The body of a vacuum ejector links supply, pad, filter, valves and exhaust. In mm: x from front, z from base, y from mid-thickness.
- Front: G1/8 ports, z 62 (supply) and 10 (pad); filter cover 33 high, 7 deep, centred z 36.3; element 9.1 x 22.1, ending x 43; M4 bolt, tip x 36.3.
- Top, z 70: valve sleeves, 7.95 foot, x 29 (release) and 45, seated z 64, both supplied; release air leaves for its needle at x 20.5, returns at x 15.4, y 1.8; pilot air leaves at x 9.8, y -1.4 and x 52.2, y 0; M2 screws x 10 and 55.5, y ±5.9.
- Rear, x 60: outlet 3.2, z 61.8; openings 11 wide, z 7.5–16.5 (exhaust), 26–38, 41–53 (suction); check flap in the lower suction opening, 10 wide, 10.3 high, 1 thick, from z 26.3, seated x 56.5; M2.5 screws z 60, y ±5.4 and z 3.7.
- Sides: snap-in exhaust covers 37.8 x 18.2, catching 11 deep, each over a felt silencer 36 x 16.4 x 4; three M4 mounting screws, 30 x 30 L.
- 0.7 MPa, proof 1.05; fittings 5 N m.
- At most 18 thick; 30,000 yearly.

Threads for 5 N m fittings call for metal, and the deep filter chamber and side windows call for casting at this volume. I choose die-cast A380, painted, with 0.5 mm of stock on the four narrow faces for milling.

The chamber is 12 x 25 mm at its mouth, which leaves 1.4 mm of air round the element there, 0.5 mm at the far end, and side walls of at least 2 mm in a 16 mm body. At 0.7 MPa such a wall sees at most 0.5 x 0.7 x (25/2)² = 55 MPa, well below the alloy's yield.

A boss rises from the chamber floor to x = 29, inside the element, and takes the M4 bolt over 7.3 mm. The chamber core draws forward with 1.5 degrees of draft.

The pad port reaches the chamber by a riser drilled from below. A 6 mm ball pressed into its 5.93 mm mouth shuts it. Pockets from top, front and rear thin the heavy places, where pores would otherwise form.

The part in FreeCAD (millimetres):

```python
"""Body."""

import math

import FreeCAD as App
import Part
from FreeCAD import Vector

THICK = 16
BODY_L = 60
BODY_H = 70
SIDE = THICK / 2
EDGE, STOCK = 0.4, 0.5
CATCH_PLAY = 0.15  # behind the snaps' barbs
PORT_D = 9.73
PORT_DRILL = 8.8
PORT_THREAD, PORT_MOUTH, SUPPLY_Z, VACUUM_Z = 9, 10.8, 62, 10
PORTS = [(SUPPLY_Z, 11), (VACUUM_Z, 13.5)]  # height and drilled depth
LINK_AT, LINK_D, LINK_DEPTH = (-2.3, 62.5), 3.6, 13.5  # supply port to gallery
MOUNT_D, MOUNT_MOUTH, MOUNT_PITCH, MOUNT_X, MOUNT_Z = 4.5, 5.4, 30, 50, 56.3
MOUNTS = [(MOUNT_X - MOUNT_PITCH, MOUNT_Z), (MOUNT_X, MOUNT_Z), (MOUNT_X, MOUNT_Z - MOUNT_PITCH)]
BLOCK_SCREWS = [(x, y) for x in (10, 55.5) for y in (-5.9, 5.9)]
BLOCK_TAP, STACK_TAP, BOLT_TAP, RUN_OUT = 4, 6.3, 9, 0.8  # thread depths
STACK_SCREWS = [(-5.4, 60), (5.4, 60), (0, 3.7)]  # two upper ones and the low one
RISER_X, RISER_D, RISER_TOP = 14.5, 5.93, 25.5  # vacuum port to filter, shut by a ball
OUTLET_Z, OUTLET_D, OUTLET_DEPTH = 61.8, 3.2, 13  # supply poppet to nozzle
FILTER_Z, NOTCH_L, NOTCH_H, NOTCH_R = 36.3, 7, 33, 2.3
CHAMBER_W, CHAMBER_H, CHAMBER_R, CHAMBER_END = 12, 25, 4, 43
BOSS_X = 29
BOLT_D = 4
WINDOW_X, WINDOW_Z, WINDOW_L, WINDOW_H = 38.9, 10.5, 38.2, 18.6
PANEL_T, LEDGE_Y = 1.2, 3
RELEASE_X, SUPPLY_X, SEAT_Z, GALLERY_Z = 29, 45, 64, 66.8
POPPETS = [(RELEASE_X, 0), (SUPPLY_X, 0)]
SLEEVE_D = 8
COLLAR_D = 10
LEAD_IN = 0.6
WELL_D = 7
NEEDLE_Y = 1.8
BLOW_IN, BLOW_OUT, BLOW_D, BLOW_LEAN, BLOW_DEPTHS = (20.5, NEEDLE_Y), (15.4, NEEDLE_Y), 2, 19, (17.5, 22.5)  # release passages
PILOT_FEED = (9.8, -1.4)
MOUTH_W, FIRST_MOUTH, SECOND_MOUTH, EXHAUST_MOUTH = 11, (41, 53), (26, 38), (7.5, 16.5)
FLAP_X = 56.5
PILOT_X = 2.2
INLET_X = 5.6
GALLERY = [(PILOT_FEED, (13.4, -2.6), 2.2, 1.5), ((13.4, -2.6), (26, -2.6), 3.2, BODY_H - GALLERY_Z),
           (*POPPETS, COLLAR_D + LEAD_IN, BODY_H - GALLERY_Z), (POPPETS[1], (BODY_L - PILOT_X - INLET_X, 0), 2.2, 1.5)]
TURNS = {"x": App.Rotation(Vector(1, 1, 1), 120), "y": App.Rotation(Vector(1, 0, 0), 90), "z": App.Rotation()}


def span(size, middle=0):
    return middle - size / 2, middle + size / 2


def grown(ends, by):
    return ends[0] - by, ends[1] + by


def rounded_wire(centres, r, z):
    """A closed wire at height z that runs r outside the centres, which go counterclockwise."""
    arcs = []
    for i, centre in enumerate(centres):
        before, after = centres[i - 1], centres[(i + 1) % len(centres)]
        first = math.degrees(math.atan2(centre[1] - before[1], centre[0] - before[0])) - 90
        last = math.degrees(math.atan2(after[1] - centre[1], after[0] - centre[0])) - 90
        arcs.append(Part.makeCircle(r, Vector(*centre, z), Vector(0, 0, 1), first, first + (last - first) % 360))
    edges = []
    for arc, following in zip(arcs, arcs[1:] + arcs[:1]):
        edges += [arc, Part.makeLine(arc.Vertexes[-1].Point, following.Vertexes[0].Point)]
    return Part.Wire(edges)


def raise_outline(axis, start, end, centres, r, taper):
    """Raises a rounded outline of (y, z), (x, z) or (x, y) along x, y or z; it narrows toward its end."""
    if axis == "y":  # the turned outline's normal is -y
        start, end = -start, -end
    end_r = r - abs(end - start) * math.tan(math.radians(taper))
    solid = Part.makeLoft([rounded_wire(centres, r, start), rounded_wire(centres, end_r, end)], True, True)
    solid.Placement = App.Placement(Vector(), TURNS[axis])
    return solid


def pad(axis, start, end, u, v, r, taper):
    (u0, u1), (v0, v1) = grown(u, -r), grown(v, -r)
    return raise_outline(axis, start, end, [(u0, v0), (u1, v0), (u1, v1), (u0, v1)], r, taper)


def slot(axis, start, end, a, b, width, taper):
    return raise_outline(axis, start, end, [a, b], width / 2, taper)


def boss(axis, start, end, centres, d, taper=0):
    """Round bosses or bores; with a taper they narrow toward their end."""
    def point(u, v, w):
        return {"x": Vector(w, u, v), "y": Vector(u, w, v), "z": Vector(u, v, w)}[axis]

    height = abs(end - start)
    way = point(0, 0, end - start)
    solids = []
    for u, v in centres:
        if taper:
            end_r = d / 2 - height * math.tan(math.radians(taper))
            solids.append(Part.makeCone(d / 2, end_r, height, point(u, v, start), way))
        else:
            solids.append(Part.makeCylinder(d / 2, height, point(u, v, start), way))
    return Part.makeCompound(solids)


def drilled(at, along, d, depth):
    """A drilled hole with its 118 degree point."""
    way = Vector(along).normalize()
    bottom = Vector(at) + way * depth
    hole = Part.makeCylinder(d / 2, depth, bottom, way * -1)
    return hole.fuse(Part.makeCone(0, d / 2, 0.3 * d, bottom + way * (0.3 * d), way * -1))


def countersink(at, along, d):
    return Part.makeCone(d / 2, 0, d / 2, Vector(at), Vector(along))


def blow_way():
    """The slanted passage runs from the needle's inlet down toward the release poppet's axis."""
    flat = (Vector(*POPPETS[0]) - Vector(*BLOW_IN)).normalize()
    return (flat * math.tan(math.radians(BLOW_LEAN)) - Vector(0, 0, 1)).normalize()


def front_cores():
    """The filter chamber round the bolt's boss, and lightening pockets."""
    chamber = pad("x", NOTCH_L - 1, CHAMBER_END, span(CHAMBER_W), span(CHAMBER_H, FILTER_Z), CHAMBER_R, 1.5)
    chamber = chamber.cut(boss("x", CHAMBER_END, BOSS_X + 1, [(0, FILTER_Z)], 6.6, 1.3))
    chamber = chamber.cut(boss("x", BOSS_X + 1, BOSS_X, [(0, FILTER_Z)], 6, 25))  # leads the element on
    cores = [chamber]
    for z in (FILTER_Z - 6.8, FILTER_Z + 6.8):
        cores.append(pad("x", CHAMBER_END, CHAMBER_END + 3, span(6.8), span(5.6, z), 1.5, 4))
    for z in span(NOTCH_H - 3.4, FILTER_Z):
        cores.append(pad("x", 0, 10.5, span(12.4), span(2.4, z), 0.8, 1.5))  # lightening
    return cores


def rear_cores():
    """Both suction passages, the flap's seat, the exhaust and two lightening pockets"""
    face = BODY_L + STOCK
    return [
        pad("x", face, CHAMBER_END + 2, span(MOUTH_W), FIRST_MOUTH, 2, 2.5),
        pad("x", face, FLAP_X, span(MOUTH_W), SECOND_MOUTH, 1, 4),
        pad("x", FLAP_X, CHAMBER_END + 1, span(7.4), (30.2, 35.2), 1.5, 2.5),
        pad("x", face, BODY_L - 4.5, span(MOUTH_W), EXHAUST_MOUTH, 1, 4),
        pad("x", face, 54, span(7), (54.7, 58.2), 1, 4),
        pad("x", face, 49, span(MOUTH_W), (20, 23.2), 1, 2),
    ]


def top_cores():
    """The supply gallery, its link to the port, the wells under the poppets and lightening pockets"""
    face = BODY_H + STOCK
    cores = [slot("z", face, BODY_H - depth, a, b, width, 4) for a, b, width, depth in GALLERY]
    cores += [
        pad("z", GALLERY_Z, 60.2, (12.4, 23.6), (-3.9, -1.3), 1, 2),
        pad("z", face, 60.2, (13.6, 23.6), (4.4, 6.8), 1, 2),
        pad("z", GALLERY_Z, 51, (34.8, 39.2), span(8), 1.2, 2.5),
        boss("z", GALLERY_Z, 52, POPPETS[:1], WELL_D, 2),
        boss("z", GALLERY_Z, 60, POPPETS[1:], WELL_D, 2),
        pad("z", 60, 54.5, (42.3, 45.8), span(3.6), 1.5, 3),
        pad("z", face, 65.3, (55.4, 58.4), span(7), 1, 4),
    ]
    return cores


def make_body_blank():
    """What the two die halves form, drawn without the stock on the narrow faces."""
    window = span(WINDOW_L, WINDOW_X), span(WINDOW_H, WINDOW_Z)
    blank = Part.makeBox(BODY_L, THICK, BODY_H, Vector(0, -SIDE, 0))
    blank = blank.makeChamfer(EDGE, [e for e in blank.Edges if e.BoundBox.YLength < 1])
    for s in (-1, 1):  # exhaust window: rebate, room for the silencer, ledge for the hooks
        blank = blank.cut(pad("y", s * SIDE, s * (SIDE - PANEL_T - CATCH_PLAY), *window, 0.4, 3))
        blank = blank.cut(pad("y", s * (SIDE - PANEL_T), s * LEDGE_Y, *[grown(w, -0.9) for w in window], 0.8, 3))
        blank = blank.cut(pad("y", s * LEDGE_Y, 0, *[grown(w, -1.75) for w in window], 0.8, 3))
        blank = blank.fuse(pad("y", 0, s * LEDGE_Y, (51, 57.5), (1.5, 6.5), 0.8, 3))  # the low stack screw's boss
    return blank.removeSplitter()


notch = Part.makeBox(2 * NOTCH_L, THICK, NOTCH_H, Vector(-NOTCH_L, -SIDE, FILTER_Z - NOTCH_H / 2))
notch = notch.makeFillet(NOTCH_R, [e for e in notch.Edges if e.BoundBox.YLength > SIDE])

cuts = front_cores() + rear_cores() + top_cores() + [notch]
for z, depth in PORTS:  # G1/8
    cuts.append(boss("x", 0, depth, [(0, z)], PORT_DRILL))
    cuts.append(boss("x", 0, PORT_THREAD, [(0, z)], PORT_D))
    cuts.append(countersink((0, 0, z), (1, 0, 0), PORT_MOUTH))
cuts.append(drilled((0, *LINK_AT), (1, 0, 0), LINK_D, LINK_DEPTH))
cuts.append(boss("y", -SIDE, SIDE, MOUNTS, MOUNT_D))
for x, z in MOUNTS:
    for s in (-1, 1):
        cuts.append(countersink((x, s * SIDE, z), (0, -s, 0), MOUNT_MOUTH))
cuts.append(drilled((BOSS_X, 0, FILTER_Z), (1, 0, 0), 3.3, BOLT_TAP + 2 * RUN_OUT))
cuts.append(boss("x", BOSS_X, BOSS_X + BOLT_TAP, [(0, FILTER_Z)], BOLT_D))
for x, y in BLOCK_SCREWS:
    cuts.append(drilled((x, y, BODY_H), (0, 0, -1), 1.6, BLOCK_TAP + RUN_OUT))
cuts.append(boss("z", BODY_H, BODY_H - BLOCK_TAP, BLOCK_SCREWS, 2))
for y, z in STACK_SCREWS:
    cuts.append(drilled((BODY_L, y, z), (-1, 0, 0), 2.05, STACK_TAP + RUN_OUT))
cuts.append(boss("x", BODY_L, BODY_L - STACK_TAP, STACK_SCREWS, 2.5))
cuts.append(boss("z", BODY_H, SEAT_Z, POPPETS, SLEEVE_D))
cuts.append(boss("z", GALLERY_Z, GALLERY_Z - 1, POPPETS, SLEEVE_D + LEAD_IN, 30))  # leads the O-rings in
cuts.append(drilled((BODY_L, 0, OUTLET_Z), (-1, 0, 0), OUTLET_D, OUTLET_DEPTH))
cuts.append(drilled((*BLOW_OUT, BODY_H), (0, 0, -1), BLOW_D, BLOW_DEPTHS[1]))
cuts.append(drilled(Vector(*BLOW_IN, BODY_H) - blow_way(), blow_way(), BLOW_D, BLOW_DEPTHS[0] + 1))
cuts.append(drilled((RISER_X, 0, 0), (0, 0, 1), round(RISER_D - 0.1, 1), RISER_TOP))
cuts.append(boss("z", 0, 8, [(RISER_X, 0)], RISER_D))

body = make_body_blank()
for tool in cuts:
    body = body.cut(tool)

result = body.removeSplitter()
Part.show(result)
```
